The front of a hot-swap drive carrier needs a body that holds its lever, its release button and two indicators, and lets cooling air through. Positions run from the centre of the front, x to the right as seen from behind.
- A sheet tray's front plate lies 14 mm behind, with 2.4 mm holes at x = -29.5 and 27, at mid-height.
- The lever, 2 mm thick, covers the front from x = -9 rightward. It swings out 45 degrees on an upright 2 mm pin at x = 33, 5.5 mm behind.
- The button, 8 mm high at the front, reaches from x = -15 to -9.6 and slides 2.2 mm left. From 1.7 mm behind the front, its body is 11.4 mm high between x = -15 and -11.6.
- Light arrives at x = -33.5, 2.5 mm above and below centre, along the tray's left side.
- The cage's right flange starts at x = 37.9, 8.2 mm behind, and must stop the carrier under a 100 N push.

Bays repeat every 79.8 mm across and 17 mm in height. The face must resist flame; 1,000,000 are needed yearly.

A million pieces with this much detail call for injection moulding. Glass-filled, flame-retardant PBT keeps the thin walls stiff. The shell is 75 x 14.6 x 14 mm with 1.2 mm top and bottom walls, and opens to the rear so that it leaves the mould straight. One slide forms the pin hole, 1.98 mm for a press fit.

The front is cut back 2.2 mm to take the lever flush, and ends in a 45 degree face that stops the open lever. Two ribs reach 2.7 mm past the right side and land on the cage flange. Under 100 N each takes 50 N, about 45 MPa at its root.

Left of the button, a recessed panel of 3.1 mm hexagon holes admits air. Two 1.6 mm holes show the indicators, and a gap in the left wall admits their light. Two bosses with 1.85 mm holes take 2.2 mm tapping screws through the tray.

CAD program (FreeCAD, mm):

```python
"""Carrier face.

x and y start at the centre of the front, and y runs towards the front.
z runs up from the underside of the carrier, 7.8 mm below that centre.
"""

from math import cos, pi, radians, sin, sqrt, tan

import FreeCAD as App
import Part
from FreeCAD import Vector

SIDES = (-1, 1)
DRAFT = 0.6
FACE_W = 75
FACE_H = 14.6
FACE_D = 14
FACE_Z = 7.8
CAGE_FRONT = -8.2  # face of the cage's flange
HINGE = (33, -5.5)
LEVER_PIN = 2
FACE_SCREWS = [(-29.5, FACE_Z), (27, FACE_Z)]


def block(start, stop, x, z, width, height, draft=0):
    """Block from y = start to stop, centred on x and z; draft narrows it towards stop."""
    inset = abs(stop - start) * tan(radians(draft))
    a, b = (0, inset) if start < stop else (inset, 0)
    x0, x1 = x - width / 2, x + width / 2
    z0, z1 = z - height / 2, z + height / 2
    return Part.makeWedge(
        x0 + a, min(start, stop), z0 + a, z0 + b, x0 + b,
        x1 - a, max(start, stop), z1 - a, z1 - b, x1 - b,
    )


def about_face(start, stop, x0, x1, half, draft=0):
    """Block from y = start to stop, centred on the height of the face."""
    return block(start, stop, (x0 + x1) / 2, FACE_Z, x1 - x0, 2 * half, draft)


def drafted_pin(start, stop, x, z, diameter):
    """Round pin from y = start to stop, narrowing towards stop."""
    length = abs(stop - start)
    radius = diameter / 2
    return Part.makeCone(
        radius, radius - length * tan(radians(DRAFT)), length, Vector(x, start, z), Vector(0, stop - start, 0)
    )


def outline(y, inset):
    """Rounded outline of the face at depth y, drawn in by inset."""
    corner = 0.8
    radius = corner - inset
    arcs = []
    for i, (sx, sz) in enumerate([(1, 1), (-1, 1), (-1, -1), (1, -1)]):
        x = sx * (FACE_W / 2 - corner)
        z = FACE_Z + sz * (FACE_H / 2 - corner)
        angles = [(i + t) * pi / 2 for t in (0, 0.5, 1)]
        arcs.append([Vector(x + radius * cos(a), y, z + radius * sin(a)) for a in angles])
    edges = []
    for i, arc in enumerate(arcs):
        edges.append(Part.Arc(*arc).toShape())
        edges.append(Part.LineSegment(arc[2], arcs[(i + 1) % 4][0]).toShape())
    return Part.Wire(edges)


half, back, seam = FACE_W / 2, -FACE_D, -9.3

face = Part.makeLoft([outline(back, 0), outline(0, FACE_D * tan(radians(DRAFT)))], True, True)
face = face.cut(about_face(back, -1.5, -half + 1.2, -27.2, 6.1, DRAFT))
face = face.cut(about_face(back, -1.5, -26.1, half + 2, 6.1, DRAFT))
face = face.cut(about_face(back, CAGE_FRONT, half - 0.3, half + 2, 8, DRAFT))

# stop on the cage
for s in SIDES:
    face = face.fuse(block(CAGE_FRONT, -4.5, 38.1, FACE_Z + s * 6.64, 4.2, 1.04, DRAFT))

# room for the lever, and its open stop
lever = [(seam, -2.2), (33.5, -2.2), (35.6, -3.15), (39, -6.55), (41, -6.55), (41, 1), (seam, 1)]
lever_wire = Part.makePolygon([Vector(x, y, 0) for x, y in lever + lever[:1]])
face = face.cut(Part.Face(lever_wire).extrude(Vector(0, 0, 16)))

# button stops
for s in SIDES:
    face = face.fuse(block(-1.5, -3, seam - 1.15, FACE_Z + s * 5.25, 2.3, 1.9))

face = face.fuse(about_face(-1.5, -2.7, -26.2, -17.2, 6.1))
window = about_face(-1.5, 0, -25.8, seam + 2, 4.3)
corners = [e for e in window.Edges if abs(e.tangentAt(e.FirstParameter).y) > 0.9]
face = face.cut(window.makeFillet(1.2, corners))

# Three rows of hexagon holes, trimmed to a window.
pitch, flats = 4, 3.1
hexagons = []
for row in (-1, 0, 1):
    for k in range(-1, 3):
        x = -23.6 + (k + row % 2 / 2) * pitch
        z = FACE_Z + row * pitch * sqrt(3) / 2
        r = flats / sqrt(3)
        points = [Vector(x + r * sin(i * pi / 3), -2.7, z + r * cos(i * pi / 3)) for i in range(6)]
        wire = Part.makePolygon(points + points[:1])
        hexagons.append(Part.Face(wire).extrude(Vector(0, 1.2, 0)))
comb = Part.makeCompound(hexagons).common(about_face(-2.7, -1.5, -25.2, -18, 4.3))
face = face.cut(comb)

for s in SIDES:
    face = face.cut(Part.makeCylinder(1.6 / 2, 1.5, Vector(-33.5, -1.5, FACE_Z + s * 2.5), Vector(0, 1, 0)))

# screw bosses
(left_x, left_z), (right_x, right_z) = FACE_SCREWS
face = face.fuse(drafted_pin(-1.5, back, left_x, left_z, 4.8))
face = face.fuse(block(-7.2, back, right_x, right_z, 1.3, 12.6, DRAFT))
face = face.fuse(drafted_pin(-7.2, back, right_x, right_z, 4.6))
for x, z in FACE_SCREWS:
    face = face.cut(drafted_pin(back, -3, x, z, 1.85))

# way for the light pipe
face = face.cut(block(back, -9.5, -36.75, 8.3, 3.5, 9.4, DRAFT))

face = face.cut(Part.makeCylinder((LEVER_PIN - 0.02) / 2, 16, Vector(*HINGE, 0)))

result = face.removeSplitter()
Part.show(result)
```
